One gearbox drives both tracks of a stair climber through this shaft. All positions are from the machine's middle.
- The gearbox has a hollow output of 30 mm bore with an 8 × 7 mm key, centred 100 mm to the left.
- On each side a 6005 bearing (25 × 47 × 12) sits from 163 to 175 mm.
- Outside it comes a toothed pulley of 25 mm bore with an 8 × 7 mm key. It starts at 175 mm, and a washer bears on it at 228 mm, held by an M8 screw.
- Each pulley's outer end runs on its own bearing at 244 mm. The belt pulls at 215 mm with up to 5.8 kN.
- Torque is 128 N m, 195 at the peak, and one track may take all of it.
- 200 a year.

The gearbox fixes the middle at 30 mm, which is a size of bright bar, so that length keeps its drawn surface and only the ends are turned. They step down to 25 mm at 163 mm from the middle, and the shoulders locate the bearings.

If one track takes the full 195 N m, its key bears 15.6 kN. On 32 mm of straight flank, 3 mm high in the pulley, that is 162 MPa. Counting only the 21 mm left under the keyway, torsion is about 107 MPa; on the same 21 mm the belt, pulling between the bearings at 169 and 244 mm, adds up to 113 MPa of bending. I choose 42CrMo4 for its margin at the keyways' sharp corners.

The three keyways are alike, 40 mm long and 4 mm deep, milled on one line. The shaft is 455 mm long, so each end stops 0.5 mm short of its washer and the M8 screw clamps the pulley. The end threads are 22 mm deep.

The part in build123d (millimetres):

```python
"""Drive shaft, drawn along z from the machine's middle; the machine's left is -z."""

import math
from collections import namedtuple
from build123d import *

PLATE = 6
CLEARANCE = {3: 3.4, 4: 4.5, 5: 5.5, 6: 6.6, 8: 9, 10: 11}
PITCH = {3: 0.5, 4: 0.7, 5: 0.8, 6: 1, 8: 1.25, 10: 1.5, 12: 1}  # M12 is a fine thread
LEAD_IN = 0.5
TRACK_X = 215
BEAM_W = 80
RAIL_WEAR = 1.5  # a "deep" screw's head lies this far under the face
LARGE_BEARING = (25, 47, 12)
KNEE_X = TRACK_X - BEAM_W / 2 - PLATE  # inner face of the chassis plate at the bearing
SHAFT_R, SHAFT_THREAD = 15, 22
SHAFT_SHOULDER, SHAFT_END = KNEE_X + PLATE - LARGE_BEARING[2], 227.5
BIG_KEY = (8, 7, 40, 4)
PULLEY_KEY_X = 201
GEARBOX_X = -100
X = Vector(1, 0, 0)
Z = Vector(0, 0, 1)
ABOVE = (Align.CENTER, Align.CENTER, Align.MIN)


def outline(*corners, r=0):
    """A face through corners (x, y), rounded by r, or (x, y, radius)."""
    ends = []
    for i, corner in enumerate(corners):
        here, radius = Vector(corner[:2]), corner[2] if len(corner) > 2 else r
        back, on = ((Vector(corners[k % len(corners)][:2]) - here).normalized() for k in (i - 1, i + 1))
        half = math.acos(max(-1, back.dot(on))) / 2
        reach, inset = radius / math.tan(half), radius / math.sin(half) - radius
        ends.append((here + back * reach, here + (back + on).normalized() * inset, here + on * reach) if reach > 1e-6 else (here,))
    edges = []
    for last, this in zip(ends[-1:] + ends, ends):
        if (last[-1] - this[0]).length > 1e-6:
            edges.append(Edge.make_line(last[-1], this[0]))
        if len(this) == 3:
            edges.append(Edge.make_three_point_arc(*this))
    face = Face(Wire(edges))
    return face if face.normal_at().Z > 0 else -face


def turned(*profile):
    """The half section (r, z) of a turned piece."""
    return Plane.XZ * outline(*profile)


def peg(d, at, along, length, mode=Mode.ADD):
    with Locations(Plane(at, z_dir=along)):
        return Cylinder(d / 2, length, align=ABOVE, mode=mode)


def both(v):
    return -v, v


Drilling = namedtuple("Drilling", "kind d at along depth")
SUNK_HEAD = 2.24  # ISO 10642
REAMER_LEAD = 0.5


def holes(kind, d, points, along, depth):
    """kind: "drill", "ream", "tap" (through), "blind" (tapped depth deep), "rivet" (for a countersunk rivet nut),
    "sunk" (for a countersunk screw of size d) or "deep" (the same, with the head under the face)."""
    return [Drilling(kind, d, Vector(p), Vector(along), depth) for p in points]


def core_depth(d, depth):
    return depth + 3 * PITCH[d]


def mouth(kind, d):
    """The diameter of a hole's countersink, if it has one."""
    return {"sunk": SUNK_HEAD * d, "deep": SUNK_HEAD * d + 2 * RAIL_WEAR, "ream": d + 2 * LEAD_IN, "rivet": d + 2 * LEAD_IN}.get(kind)


def drill(drillings):
    for kind, d, at, along, depth in drillings:
        peg(CLEARANCE[d] if kind in ("sunk", "deep") else d, at, along, depth, Mode.SUBTRACT)
        with Locations(Plane(at, z_dir=along)):
            if mouth(kind, d):
                Cone(mouth(kind, d) / 2, d / 2, (mouth(kind, d) - d) / 2, align=ABOVE, mode=Mode.SUBTRACT)
            if kind in ("blind", "ream"):
                core, deep = ((d - PITCH[d]) / 2, core_depth(d, depth)) if kind == "blind" else (d / 2 - 0.15, depth + REAMER_LEAD)
                Cylinder(core, deep, align=ABOVE, mode=Mode.SUBTRACT)
                with Locations((0, 0, deep)):
                    Cone(core, 0, core / math.tan(math.radians(59)), align=ABOVE, mode=Mode.SUBTRACT)


def flipped(profile):
    return [(r, -z) for r, z in reversed(profile)]


def journal(radius, end, shoulder, outer):
    """A shaft's end from its face to its shoulder, as (r, z)."""
    return [(radius - LEAD_IN, end), (radius, end + math.copysign(LEAD_IN, shoulder - end)), (radius, shoulder), (outer, shoulder)]


DRIVE_SHAFT_END = journal(LARGE_BEARING[0] / 2, SHAFT_END, SHAFT_SHOULDER, SHAFT_R)
KEYWAYS = [(LARGE_BEARING[0] / 2, -PULLEY_KEY_X), (SHAFT_R, GEARBOX_X), (LARGE_BEARING[0] / 2, PULLEY_KEY_X)]  # radius there, z


def end_holes(d, start, end, depth):
    return [*holes("blind", d, [(0, 0, start)], Z, depth), *holes("blind", d, [(0, 0, end)], -Z, depth)]


with BuildPart() as part:
    revolve(turned((0, SHAFT_END), *DRIVE_SHAFT_END, *flipped(DRIVE_SHAFT_END), (0, -SHAFT_END)), Axis.Z)
    for radius, z in KEYWAYS:
        with BuildSketch(Plane((radius - BIG_KEY[3], 0, z), x_dir=Z, z_dir=X)):
            SlotOverall(BIG_KEY[2], BIG_KEY[0])
        extrude(amount=BIG_KEY[1], mode=Mode.SUBTRACT)
    drill(end_holes(8, *both(SHAFT_END), SHAFT_THREAD))

result = part.part
```
